Liquid spilt on top of a bench heater must not get through the seam between its top frame and its housing. Please design the seal for that seam.

The housing has a groove 3.4 mm wide and 2 mm deep. From the centre of the well, its outer edge runs from x -112.1 to 114.1 and y ±94.6. The rear corners are square, the front ones have a 21.1 mm radius, and the front edge bows out by 5 mm. The frame's skirt, about 2.3 mm wide, comes down over the groove and stops level with its top edge. Four M3 studs pull it down, so the seal must be soft.

The seam gets warm, about 65 °C, and sees water and 70% ethanol. The frame may be lifted off for service. 1,000 a year.

Four small studs have to close a seam of some 800 mm, so a solid rubber ring would be too stiff. Closed-cell EPDM sponge is soft, doesn't soak, and stands 65 °C, water and ethanol.

It is 3 mm thick in a groove 2 mm deep. The skirt squeezes it by a third, and the level at which the skirt stops sets that squeeze, not the fitter. At 3 mm wide it has 0.2 mm free on each side and still lies under the whole skirt.

A steel-rule die cuts it from sheet as one closed ring. That wastes the middle, but it leaves no joint to leak, and the ring drops into the groove already in shape.

CAD program (build123d, mm):

```python
"""Deck gasket."""

from build123d import *

GASKET = 3
DECK_REAR = -112
DECK_FRONT = 114
DECK_HALF = 94.5
DECK_BOW = 5
DECK_R = 21


def bowed(rear, front, half, bow, corner):
    """A plan with a bowed front and round front corners."""
    with BuildSketch() as plan:
        with BuildLine():
            Polyline((front - bow, half), (rear, half), (rear, -half), (front - bow, -half))
            ThreePointArc((front - bow, -half), (front, 0), (front - bow, half))
        make_face()
        fillet(plan.vertices().group_by(Axis.X)[-1], corner)
    return plan.sketch


def deck_plan(grow, rear):
    return bowed(rear, DECK_FRONT + grow, DECK_HALF + grow, DECK_BOW, DECK_R + grow)


def deck_ring(outside, inside):
    """A band that follows the deck's edge, between two distances inward from it."""
    return deck_plan(-outside, DECK_REAR + outside) - deck_plan(-inside, DECK_REAR + inside)


with BuildPart() as gasket:
    with BuildSketch():
        add(deck_ring(0.1, GASKET + 0.1))
    extrude(amount=GASKET)

result = gasket.part
```
